Each jaw of a three-jaw gripper is a lever, 12 mm thick, that needs a fulcrum outside and below the steel plate that carries it. Three a gripper, 360 a year.

Positions are radii from the gripper's axis and depths below the plate's top face. The fulcrum is at radius 164, depth 78. The plate is 25 mm thick with its rim at radius 120. There a notch 40.1 mm wide opens outward between two horns that reach radius 138. A ring of radius 113 lies under the plate.

The lever turns on a 12 mm shoulder screw whose shoulder is 40 mm long, and has a round hub of 27 mm radius. It pulls the fulcrum outward, and up to 22° upward, with as much as 12.4 kN at every grip. A second such screw is available if you want one.

The pull acts 78 mm below the plate's top, so the lug must grip the plate and hold the screw on both sides of the lever. I mill a clevis in one piece from S355, which can be welded into the notch.

A sole, 48 mm long and 12 mm thick, lies on the plate. The block passes down through the notch and ends as two ears round the fulcrum.

The slot is 12.8 mm wide, 0.4 mm free on each side of the lever. Each ear is 13.5 mm thick, and the screw presses on it with 12,400 / (2 × 13.5 × 12) ≈ 38 MPa. The whole is 39.8 mm wide, just under the screw's shoulder, so the nut seats without squeezing the ears onto the lever.

The second screw ties the ears together 24 mm above the plate. Both 12 mm holes are reamed after welding.

The model, in CadQuery:

```python
"""Jaw lug."""

from math import asin, atan2, cos, degrees, hypot, radians, sin
import cadquery as cq

JAW_PLATE_Z = -1755
JAW_PLATE_T = 25
JAW_PLATE_R = 120
FULCRUM = (164, -1808)
LUG_TIE = (104, -1706)
LUG_W, LUG_FOOT, LUG_SOLE, LUG_HEEL, LUG_EYE = 39.8, 48, 12, 8, 16  # the ears stand on one sole, whose heel ends under the plate
LEVER_T = 12
LINK_GAP = 0.4
LINK_PIN = 12


def polar(radius, angle):
    return radius * cos(radians(angle)), radius * sin(radians(angle))


def taut_line(*circles):
    """The line drawn taut, anticlockwise, round circles (x, y, r): r = 0 is a corner, a negative r a hollow."""
    runs = []
    for (x0, y0, r0), (x1, y1, r1) in zip(circles, circles[1:] + circles[:1]):
        normal = degrees(atan2(y1 - y0, x1 - x0) + asin((r0 - r1) / hypot(x1 - x0, y1 - y0))) - 90
        runs.append((cq.Vector(x0, y0) + cq.Vector(*polar(r0, normal)), cq.Vector(x1, y1) + cq.Vector(*polar(r1, normal))))
    start = runs[0][0]
    sketch = cq.Workplane("XY").moveTo(start.x, start.y)
    for (_, end), (after, _) in zip(runs, runs[1:] + runs[:1]):
        sketch = sketch.lineTo(end.x, end.y)
        if (after - end).Length > 1e-6:
            sketch = sketch.tangentArcPoint((after.x, after.y), relative=False)
    return sketch.close()


JAW_PLATE_TOP = JAW_PLATE_Z + JAW_PLATE_T
LEVER_SLOT = LEVER_T + 2 * LINK_GAP


def from_fulcrum(point):
    return point[0] - FULCRUM[0], point[1] - FULCRUM[1]


def make_jaw_lug():
    """A clevis that stands on the jaw plate and reaches down through a notch in its rim. The fulcrum pulls outward with 11.5 kN;
    fillets of 10 run all round it, above and below the plate (6 beside the seat ring). The plate has 70 MPa at their toes: 2 million grips.
    The origin is on the fulcrum's axis, in one side face; x runs outward and y up. In the constants' levels the plate's top is at -1730."""
    (rim, foot), tie = from_fulcrum((JAW_PLATE_R, JAW_PLATE_TOP)), from_fulcrum(LUG_TIE)
    toe, heel = rim - LUG_FOOT, foot - JAW_PLATE_T - LUG_HEEL
    side = taut_line((toe, foot, 0), (rim, foot, 0), (rim, heel, 0), (0, 0, LUG_EYE), (rim + 22, foot - 6, 30), (*tie, 13), (toe, foot + LUG_SOLE, 0))
    sole = (
        cq.Workplane("XY")
        .box(JAW_PLATE_R, JAW_PLATE_R, LUG_W, centered=False)
        .translate((rim + LUG_SOLE - JAW_PLATE_R, foot + LUG_SOLE - JAW_PLATE_R, 0))
    )
    slot = (  # the slot leaves the sole
        cq.Workplane("XY")
        .workplane(offset=LUG_W / 2)
        .circle(JAW_PLATE_R + LUG_FOOT)
        .extrude(LEVER_SLOT / 2, both=True)
        .cut(sole)
    )
    pins = cq.Workplane("XY").pushPoints([(0, 0), tie]).circle(LINK_PIN / 2).extrude(LUG_W)
    return side.extrude(LUG_W).cut(slot).cut(pins)


result = make_jaw_lug()
```
